At the inner end of an actuator's stroke, the rear face of its roller nut has to meet a rubber O-ring of 5 x 1 mm without the rubber reaching the parts inside the nut. From that rear face, the nut's mouth is 5.5 mm in diameter, and a retaining ring lies 0.2 mm inside it. Round the nut's 6.3 mm end sits a plastic slide ring, 7.96 mm outside, which must be kept from slipping off backwards. The O-ring begins 0.4 mm behind the nut at the end of the stroke. The stop piece has to be threaded over the screw's 4 mm collar when the drive is built. It takes up to 90 N and is needed 1,500 times a year.

A flat washer with a short pilot does all three jobs. It is turned from 303 stainless, which gives the O-ring a smooth, rust-free face.

The washer is 0.4 mm thick, which fills the space up to the O-ring exactly. Its 7 mm outside diameter covers nearly all of the O-ring's width and overlaps the slide ring, so that ring cannot leave the nut. The 4.2 mm bore passes over the screw's collar at assembly and lies inside the O-ring's 5 mm, so the rubber cannot reach into the nut.

The pilot is 5.48 mm in diameter and centres the washer in the nut's mouth. It is only 0.15 mm long, which leaves 0.05 mm to the retaining ring. The stop's force therefore goes into the nut's rear face and never into that ring. Glue holds the washer on, and a stop only presses it tighter.

The model, in CadQuery:

```python
"""Rear limit washer. Closes the nut's mouth, keeps the slide ring on, and meets the O-ring.

Origin on the axis, in the face that meets the O-ring; Z points into the nut, whose rear face is at Z = 0.4.
"""

import cadquery as cq

LIMIT_T = 0.4
REAR_LIMIT_BORE = 4.2
REAR_LIMIT_PILOT_L = 0.15
NUT_D = 7
TIMING_D = 5.5  # the nut's mouth
REAR_LIMIT_PILOT_D = TIMING_D - 0.02

washer = (
    cq.Workplane("XY")
    .circle(NUT_D / 2)
    .circle(REAR_LIMIT_BORE / 2)
    .extrude(LIMIT_T)
)
pilot = (
    cq.Workplane("XY")
    .circle(REAR_LIMIT_PILOT_D / 2)
    .circle(REAR_LIMIT_BORE / 2)
    .extrude(LIMIT_T + REAR_LIMIT_PILOT_L)
)

result = washer.union(pilot)
```
